- Keeps splashed water and slurry out of the switch compartment on top of a drill's motor housing.
- Below: the housing's flat machined top. From its centre, the corners lie at ±45 mm both ways before an 8 mm rounding, and the sides bulge to 56 mm, except that the +x side is milled flat at 54.5 mm.
- Above: a moulded cap with the same outline, except for flats 53 mm from the centre on two sides (+x and −y). Its wall is 2.5 mm thick.
- Four M4 screws at ±34 mm both ways pass through 12.4 mm bosses inside the cap.
- Switch, wiring and a soft-start unit fill the middle and need it open.
- Outdoor use, motor heat, cap taken off for service.
- 1,200 a year.

Moulded rims are never quite flat, so the joint needs something soft that recovers after service. EPDM rubber stands weather, water and warmth. A 1 mm sheet is squeezed to 0.8 mm by the screws.

The outside follows the housing, cut off at 53 mm on the cap's two flat sides. The band is 7 mm wide along the bulging sides and 4 mm at the middle of the flats. That covers the 2.5 mm wall with room for misplacement, and is wide enough to handle without tearing.

At each corner the band swells into a lobe of 8 mm radius round the screw. The lobe covers the whole 12.4 mm boss, so the cap is supported where it is pulled down and water can't follow the screw. The holes are 4.5 mm, an easy fit on M4.

It is one flat outline, so a steel-rule die cuts it from sheet in a single stroke.

The model, in FreeCAD:

```python
"""Cap gasket."""

from math import cos, hypot, radians, sin

import FreeCAD as App
import Part
from FreeCAD import Vector

SIDES = (-1, 1)


def polar(r, angle):
    return Vector(r * cos(radians(angle)), r * sin(radians(angle)), 0)


SQUARE, BULGE, CORNER = 45, 56, 8
CAP_SCREWS = [(s * 34, t * 34) for s in SIDES for t in SIDES]
CAP_FRONT = 53
CAP_GASKET = 1


def cushion(height, less=0):
    """The motor's section, extruded to height: a square with bulging sides and round corners."""
    corner = hypot(SQUARE, SQUARE) - 1.2 * less
    outline = [
        Part.Arc(polar(corner, a - 45), polar(BULGE - less, a), polar(corner, a + 45)).toShape()
        for a in (0, 90, 180, 270)
    ]
    solid = Part.Face(Part.Wire(outline)).extrude(Vector(0, 0, height))
    uprights = [e for e in solid.Edges if isinstance(e.Curve, Part.Line)]
    return solid.makeFillet(CORNER, uprights)


limits = Part.makeBox(
    2 * BULGE, 2 * BULGE, CAP_GASKET, Vector(CAP_FRONT - 2 * BULGE, -CAP_FRONT, 0)
)
bosses = [Part.makeCylinder(8, CAP_GASKET, Vector(x, y, 0)) for x, y in CAP_SCREWS]
opening = cushion(CAP_GASKET, 7).cut(bosses).removeSplitter()
screws = [Part.makeCylinder(2.25, CAP_GASKET, Vector(x, y, 0)) for x, y in CAP_SCREWS]

result = cushion(CAP_GASKET).common(limits).cut(opening).cut(screws).removeSplitter()
Part.show(result)
```
